Datum: X from the mid-line, Y up, Z out from the wall, in mm.
- Job: closes the socket of an outdoor car charger, opens by hand to 100° or more, never comes loose, and hides the cover's lock screw.
- Socket mouth: centre (0, 32, 84.5), facing 45° down. Well 52.3 across, with a flat 19.15 above its axis. Rim 55.4 across, in a cover hole of 56.
- Cover's underside: a cylinder of radius 62, lowest at Y 1.7 by the wall, rising 8° outward; wall 2.5 thick. Past about X ±20 by the wall, and ±14 at Z 58, it turns up more steeply into the cheeks.
- It has 4 mm holes, bored upward, at X/Z 0/39, 0/50 and ±13.5/13.
- Lock screw at X 0, Z 30: head 5.5 across, 1.4 proud. It must stay reachable.
- A supply cable up to 16 thick runs up the wall at X 0.
- Stay within Z 115.
- Rain, sun, -30 to +40 °C.
- 100,000 a year.

Flap, hinge and fixing can be one piece if the material bends for years outdoors, so I press it in EPDM.

A strip follows the cover's underside and is held by four 4 mm studs. Their barbs, 5.2 mm across, pull through the holes, and the strip can be peeled down for the screw. A 6 mm recess clears the screw's head, and a notch at the wall passes the cable.

The flap is a 2.5 mm disc of 57 mm, cut straight at the top. It covers the rim and the gap round it, except along the flat, where it ends just short of the rim's outer edge. A lip 3.5 mm deep enters the well with 0.45 mm of squeeze a side at its root, and so keeps the flap shut. A 2 mm tab at the top, reaching Z 106, gives the fingers a hold.

The hinge is a groove 6 mm long that thins the strip's middle to about 1.9 mm. Bent 125° over that length, its outer skin stretches by about a third in the middle and by half at the hinge's edges, which EPDM takes.

The strip's sides can't bend with it. They thicken to about 4.4 mm at the edge, where the same bend gives a stretch of 4.4 / 2 × 2.18 / 6 = 80%, and they lie higher than the middle, which adds more: too much for years of use. So the strip is cut away beyond X ±8 along the groove's 6 mm, and only the thin middle bends. At X ±8 its skin lies about 1.4 mm above the centre of the hinge's section, which gives 1.4 × 2.18 / 6 = 51%. A hinge as wide as the groove, to X ±11, would have its skin 1.7 mm above and stretch by 62%. The notches' inner corners are rounded to 1.5 mm, so that a tear doesn't start there easily.

CAD program (CadQuery, mm):

```python
"""Rubber cover."""

from math import radians, sqrt, tan
import cadquery as cq

WALL = 2.5
BOSS = 6
RIDGE, SWEEP = 113.5, 33.5
VEE_TIP, VEE = -9, 33.5
CHEEK = [(0, 11, 39), (125, -1, 19)]  # X, lean of the lower wall, radius of its blend into the flank
KEEL_Y, KEEL_LEAN, KEEL_R = 1.7, 8, 62
STEP_X, STEP_Z = 52, 5.5
LOCK_SCREW_Y = 6.9
LOCK_SCREW_Z = 30
CABLE_NOTCH = [(9.5, STEP_Z), (8.5, 19)]  # X, Z
STUDS, STUD_D = [(0, 39), (0, 50), (-13.5, 13), (13.5, 13)], 4  # X, Z
STRIP, STRIP_RISE = [(STEP_Z, 25, -0.7), (76, 20.5, 9.5)], 5
FLAP_R, FLAP_T, FLAP_BEVEL, FLAP_TOP, DEPTH = 28.5, 2.5, 25, 46.5, 106
TAB, TAB_T, TAB_BLEND = [(22, 96), (8, DEPTH)], 2, 5
FOLD_Y = 8
FOLD_Z = 58
FOLD_HALF = 8  # half the hinge's width
SOCKET = cq.Plane(origin=(0, 32, 84.5), xDir=(1, 0, 0), normal=(0, -1, 1))
WELL_BORE = 51.8
WELL_FLAT = 18.9


def slope(angle):
    return tan(radians(angle))


def both_sides(half):
    return [*half, *((-x, *rest) for x, *rest in reversed(half))]


def socket_front(offset=0):
    """All that lies in front of the socket's plane."""
    return cq.Workplane(SOCKET).workplane(offset=offset).box(300, 300, 300, centered=(True, True, False))


def shield():
    """What lies behind the cover's face: flanks, cheeks and keel."""
    sections = []
    for x, lean, blend in CHEEK:
        front = RIDGE - x * slope(SWEEP)
        low = VEE_TIP + x * slope(VEE)
        start = (low - 10 * slope(lean), -10)
        cheek = (
            cq.Sketch()
            .polygon([start, (300, -10), (300, front), (low + front * slope(lean), front), start])
            .vertices(">Y and (not >X)")
            .fillet(blend)
        )
        sections.append(cheek.moved(cq.Location(cq.Vector(0, 0, x))))
    body = cq.Workplane("YZ").placeSketch(*sections).loft(ruled=True).mirror("YZ", union=True)

    keel_plane = cq.Plane(origin=(0, KEEL_Y, 0), xDir=(1, 0, 0), normal=(0, slope(KEEL_LEAN), 1))
    keel = (
        cq.Workplane(keel_plane)
        .rect(56, 40)
        .extrude(90, both=True)
        .cut(cq.Workplane(keel_plane).center(0, KEEL_R).circle(KEEL_R).extrude(90, both=True))
    )
    return body.cut(socket_front()).cut(keel)


def type2(work, grow):
    """The outline of the IEC 62196-2 well."""
    r, flat = WELL_BORE / 2 + grow, WELL_FLAT + grow
    x = sqrt(r**2 - flat**2)
    return work.moveTo(x, flat).threePointArc((0, -r), (-x, flat)).close()


def wall_gap():
    """The air gap to the wall, and the notch for a cable from below."""
    outline = both_sides([(STEP_X + 3, -STEP_Z), (STEP_X - 3, STEP_Z), *CABLE_NOTCH])
    return cq.Workplane("XZ", origin=(0, -10, 0)).polyline(outline).close().extrude(-60)


def trough():
    """The outside of the rubber strip under the keel."""
    body = cq.Workplane("XY")
    for z, x, low in STRIP:
        y = low + STRIP_RISE
        body = (
            body.copyWorkplane(cq.Workplane("XY", origin=(0, 0, z)))
            .moveTo(-x, y)
            .threePointArc((0, low), (x, y))
            .lineTo(x, y + 6)
            .lineTo(-x, y + 6)
            .close()
        )
    return body.loft(ruled=True).cut(socket_front(FLAP_T))


def fold_groove():
    return cq.Workplane("XY").box(22, 4, 6).edges("|X").fillet(1).translate((0, FOLD_Y - 2, FOLD_Z))


def fold_notches():
    """Part the strip's thick, raised sides at the fold, so that only its thin middle bends."""
    notch = cq.Workplane("XY").box(30, 30, 6).edges("|Y").fillet(1.5).translate((FOLD_HALF + 15, FOLD_Y, FOLD_Z))
    return notch.mirror("YZ", union=True)


flap = (
    cq.Workplane(SOCKET)
    .circle(FLAP_R)
    .extrude(FLAP_T, taper=FLAP_BEVEL)
    .cut(cq.Workplane("ZX", origin=(0, FLAP_TOP, 0)).rect(300, 300).extrude(50))
)
tab = (
    cq.Workplane("XZ", origin=(0, FLAP_TOP, 0))
    .polyline(both_sides(TAB))
    .close()
    .extrude(TAB_T)
    .edges("|Y and >Z")
    .fillet(5)
    .intersect(socket_front())
)
rubber = (
    trough()
    .cut(shield())
    .union(flap)
    .union(tab)
    .edges("|X")
    .edges(cq.selectors.NearestToPointSelector((0, FLAP_TOP - TAB_T, 100.5)))
    .fillet(TAB_BLEND)
)

# lip that grips in the socket's well
lip = type2(cq.Workplane(SOCKET), 0.7).workplane(offset=-3.5)
lip = type2(lip, 0.7 - 3.5 * slope(7)).loft()
rubber = rubber.union(lip).cut(type2(cq.Workplane(SOCKET), -1.3).extrude(-3.5))

rubber = rubber.cut(fold_groove()).cut(fold_notches()).cut(wall_gap())

for x, z in STUDS:
    y = KEEL_Y + z * slope(KEEL_LEAN) + x * x / (2 * KEEL_R)
    grip = WALL + 0.3 + 3 * abs(x) / KEEL_R
    stem = cq.Workplane("ZX", origin=(x, y - 1.2, z)).circle(STUD_D / 2).extrude(grip + 1.2)
    head = cq.Workplane("ZX", origin=(x, y + grip, z)).circle((STUD_D + 1.2) / 2).extrude(2.5, taper=25)
    rubber = rubber.union(stem).union(head)

rubber = rubber.cut(cq.Workplane("XZ", origin=(0, LOCK_SCREW_Y, LOCK_SCREW_Z)).cylinder(5, BOSS / 2))

result = rubber
```
